Below a manipulator's forearm hangs a swivelling tool, and this part joins the two. An 88.9 mm steel tube stands on its top face, on centre. Against its underside lies the swivel housing's flange, 142 mm in diameter, with eight 9 mm holes on a radius of 62, the first at 22.5 degrees. An air union's body comes up through the middle. It is round, 40 mm across, with two flats 32 apart, and must float by 1 mm while being kept from turning. The tool and its 120 kg reel hang from it, and a hard stop of the arm bends the joint with about 1.9 kN m. 60 a year, used indoors.

The bending goes through the bolts: 2 × 1,900 / (8 × 0.062) = 7.7 kN on the worst one, which suits M8. Each bolt pulls 17.5 mm outside the tube's wall. Over its 35 mm share of the circle, a plate of 12 mm sees 7,700 × 17.5 / (35 × 12² / 6) = 160 MPa. S355 carries that easily.

The disc is laser-cut at 142, flush with the housing, then drilled and welded to the tube. The bolt circle leaves 10 mm between the tube and the corners of the bolt heads, for the weld and a spanner.

The centre hole is 42 across, with flats 34 apart. That is 1 mm of play all round the union, and the flats stop it turning without a bracket or a screw. The laser cuts this shape in the same pass.

CAD program (CadQuery, mm):

```python
"""Forearm flange."""

import math
import cadquery as cq


def sin(a):
    return math.sin(math.radians(a))


def cos(a):
    return math.cos(math.radians(a))


def circle_of(count, radius, start=0):
    return [(radius * cos(start + 360 * k / count), radius * sin(start + 360 * k / count)) for k in range(count)]


CLEAR = {4: 4.5, 5: 5.5, 6: 6.6, 8: 9, 10: 11, 12: 13.5, 16: 17.5, 20: 24}  # holes for screws
TOOL_FLANGE_D = 142
TOOL_FLANGE_T = 12
TOOL_BOLTS = circle_of(8, 62, 22.5)

TOOL_UNION_D = 40
TOOL_UNION_FLATS = 32
UNION_FLOAT = 1

# the union's body floats in it, held against turning by its flats
seat = (
    cq.Workplane("XY")
    .circle(TOOL_UNION_D / 2 + UNION_FLOAT)
    .extrude(TOOL_FLANGE_T)
    .intersect(
        cq.Workplane("XY")
        .rect(TOOL_UNION_FLATS + 2 * UNION_FLOAT, TOOL_FLANGE_D)
        .extrude(TOOL_FLANGE_T)
    )
)
piece = (
    cq.Workplane("XY")
    .circle(TOOL_FLANGE_D / 2)
    .pushPoints(TOOL_BOLTS)
    .circle(CLEAR[8] / 2)
    .extrude(TOOL_FLANGE_T)
    .cut(seat)
)

result = piece
```
